A turning screw end would chew up the ferrules in our cable terminals. We want a loose plate between screw and conductor that presses without turning, and lifts again with the screw.

The M8 screw has a flat shoulder, 8 mm across, and a 4 mm pivot beyond it. After assembly the pivot's end is spread to a 45° cone, 5.7 mm across, that ends 2.3 mm from the shoulder. It must not touch the conductor, and the screw must still turn freely.

The plate moves inside a steel cage with a window 12.8 mm wide and 16 mm long, centred on the screw. On its other side lies a 35 mm² ferrule, 7.8 mm across, or a control wire's ferrule of 2 mm, running along the 16 mm. It bears the screw's full clamping force, in a cabinet at about 55 °C. Quantity is 16,000 a year.

The cage itself can stop the plate from turning: a rectangle 12 mm wide has 0.4 mm a side in the 12.8 mm window and jams after a few degrees. Its 16 mm length presses the ferrule along the whole cage.

The plate is 2.5 mm thick, so the pivot's spread end, 2.3 mm from the shoulder, stays 0.2 mm below the clamping face. A 4.2 mm hole leaves the 4 mm pivot free to turn. On the conductor's side it opens in a 90° countersink, 6.2 mm across and 1 mm deep, which takes the cone. The other 1.5 mm of the hole stays straight, and the cone behind it lifts the plate when the screw is undone.

It is a flat piece with one hole, so DC01 strip is pierced, countersunk and blanked in a press. Corners are rounded to 1.5 mm, and zinc plating keeps it from rusting.

The model, in CadQuery:

```python
"""Pressure plate."""

import cadquery as cq

STRAP_W = 12
LUG_L = 16
JAW_T = 2.5
PIVOT_HOLE = 4.2
PIVOT_CONE = 6.2

plate = (
    cq.Workplane("XY")
    .box(STRAP_W, LUG_L, JAW_T, centered=(True, True, False))
    .edges("|Z")
    .fillet(1.5)
    .faces(">Z")
    .workplane(origin=(0, 0, JAW_T))
    .cskHole(PIVOT_HOLE, PIVOT_CONE, 90)
)

result = plate
```
